Closes a drone's spray tank and hangs it under the hub. Datum: centre of the top face, which lies flat against the hub.
- Hub: four M4 screws from below, 93 mm out on the diagonals, into captive nuts.
- Tank: a neck 60 mm across stands 2.45 mm above an 88 mm collar. Four M4 screws from above, at 38 mm on the diagonals, 25 mm long with heads 7.6 mm across, reach tapped metal under the 8 mm collar.
- Gasket between neck and cap: 50 × 60.2 mm, 2 mm thick, to be squeezed by 0.4 mm.
- M5 ports, 4 mm studs: pick-up below on the centre; outlet and air vent both toward the rear.
- Hub to collar: 25 mm at most.
- Full tank: 120 N in a hard landing.
- Water-based crop products. 100 a year.

Acetal suits this job: it resists water-based products, takes clean M5 threads and is stiff enough to be frame and lid in one. At 100 a year I mill it from plate.

The body is a 68 mm square, 19 mm high, with four 12 mm wide ears reaching out to the hub screws. Each ear carries 30 N. Where it thins to 10 mm, at 70 mm radius, that bends it with only 3.5 MPa.

A 60.6 mm recess, 4.05 mm deep, takes neck and gasket. The collar seats on the cap's underside, which leaves 4.05 − 2.45 = 1.6 mm for the gasket. Its squeeze is thus set by sizes, not by how hard the screws are drawn.

The collar screws sink 8 mm into counterbores, so the top stays flat against the hub. Outlet and vent are drilled in from one rear flat to meet upright holes inside the gasket. Three 22 mm pockets lighten the top and leave 5 mm above the liquid.

The model, in FreeCAD:

```python
"""Tank cap. Screwed under the hub with its top on z = 0; carries the tank, the pick-up, the outlet and the vent."""

import math
import FreeCAD as App
import Part
from FreeCAD import Vector

INCH = 25.4
M4_CLEAR = 4.5
M5 = 5
CAP_HIGH, CAP_WEB, CAP_FLAT, PORT_DOWN = 0.75 * INCH, 15, 34, 7  # outlet and vent sit in one flat
EAR_AT, EAR_WIDE, EAR_BLEND, EAR_STEP_AT, EAR_T = 93, 12, 7, 70, 10
COLLAR_SCREWS_AT, CAP_SINK_D, CAP_SINK, CAP_LEAD_IN = 38, 8, 8, 1
CAP_POCKETS, CAP_POCKET_D, CAP_POCKET_DEEP = [(19, 0), (0, 19), (0, -19)], 22, 10  # lighten it, from the top
PORT_DRILL, PORT_THREAD, VENT_AT, VENT_DROP = 4.2, 5.5, (-14, 12), 3  # the vent opens into the tank inside the gasket
CAP_RECESS_D = 60.6

X, Z = Vector(1, 0, 0), Vector(0, 0, 1)


def polar(r, angle):
    return r * math.cos(math.radians(angle)), r * math.sin(math.radians(angle))


EAR_HOLES, COLLAR_HOLES = ([polar(r, 45 + 90 * k) for k in range(4)] for r in (EAR_AT, COLLAR_SCREWS_AT))


def cap_outline():
    """The outline at full height: a square with two crossed slots for the ears."""
    r = EAR_WIDE / 2
    a, b = Vector(-EAR_AT, -r, -CAP_HIGH), Vector(EAR_AT, -r, -CAP_HIGH)
    c, d = Vector(EAR_AT, r, -CAP_HIGH), Vector(-EAR_AT, r, -CAP_HIGH)
    wire = Part.Wire([
        Part.LineSegment(a, b).toShape(),
        Part.Arc(b, Vector(EAR_AT + r, 0, -CAP_HIGH), c).toShape(),
        Part.LineSegment(c, d).toShape(),
        Part.Arc(d, Vector(-EAR_AT - r, 0, -CAP_HIGH), a).toShape(),
    ])
    slot = Part.Face(wire).extrude(Vector(0, 0, CAP_HIGH))
    square = Part.makeBox(2 * CAP_FLAT, 2 * CAP_FLAT, CAP_HIGH, Vector(-CAP_FLAT, -CAP_FLAT, -CAP_HIGH))
    outline = square.multiFuse([slot.rotated(Vector(), Z, angle) for angle in (45, 135)]).removeSplitter()
    corners = [e for e in outline.Edges
               if e.BoundBox.ZLength > CAP_HIGH / 2
               and math.hypot(e.CenterOfMass.x, e.CenterOfMass.y) < EAR_STEP_AT]
    return outline.makeFillet(EAR_BLEND, corners)


cap = cap_outline()
ring = Part.makeCylinder(EAR_AT + EAR_WIDE, CAP_HIGH, Vector(0, 0, -EAR_T - CAP_HIGH))
ring = ring.cut(Part.makeCylinder(EAR_STEP_AT, CAP_HIGH, Vector(0, 0, -EAR_T - CAP_HIGH)))
cap = cap.cut(ring)

cap = cap.cut(Part.makeCylinder(CAP_RECESS_D / 2, CAP_HIGH - CAP_WEB, Vector(0, 0, -CAP_HIGH)))
rim = [e for e in cap.Edges
       if isinstance(e.Curve, Part.Circle)
       and abs(e.Curve.Radius - CAP_RECESS_D / 2) < 0.001
       and abs(e.CenterOfMass.z + CAP_HIGH) < 0.001]
cap = cap.makeChamfer(CAP_LEAD_IN, rim)

for x, y in CAP_POCKETS:
    cap = cap.cut(Part.makeCylinder(CAP_POCKET_D / 2, CAP_POCKET_DEEP, Vector(x, y, -CAP_POCKET_DEEP)))

cap = cap.cut(Part.makeCylinder(PORT_DRILL / 2, CAP_WEB - PORT_DOWN, Vector(0, 0, -CAP_WEB)))
cap = cap.cut(Part.makeCylinder(M5 / 2, PORT_THREAD, Vector(0, 0, -CAP_WEB)))
for x, y in ((0, 0), VENT_AT):  # the outlet and the vent are drilled across to their upright holes
    start = Vector(-CAP_FLAT, y, -PORT_DOWN)
    cap = cap.cut(Part.makeCylinder(PORT_DRILL / 2, CAP_FLAT + x + 2, start, X))
    cap = cap.cut(Part.makeCylinder(M5 / 2, PORT_THREAD, start, X))
cap = cap.cut(Part.makeCylinder(VENT_DROP / 2, CAP_WEB - PORT_DOWN, Vector(*VENT_AT, -CAP_WEB)))

for x, y in COLLAR_HOLES:
    cap = cap.cut(Part.makeCylinder(CAP_SINK_D / 2, CAP_SINK, Vector(x, y, -CAP_SINK)))
for x, y in COLLAR_HOLES + EAR_HOLES:
    cap = cap.cut(Part.makeCylinder(M4_CLEAR / 2, CAP_HIGH + 2, Vector(x, y, -CAP_HIGH - 1)))

result = cap.removeSplitter()
Part.show(result)
```
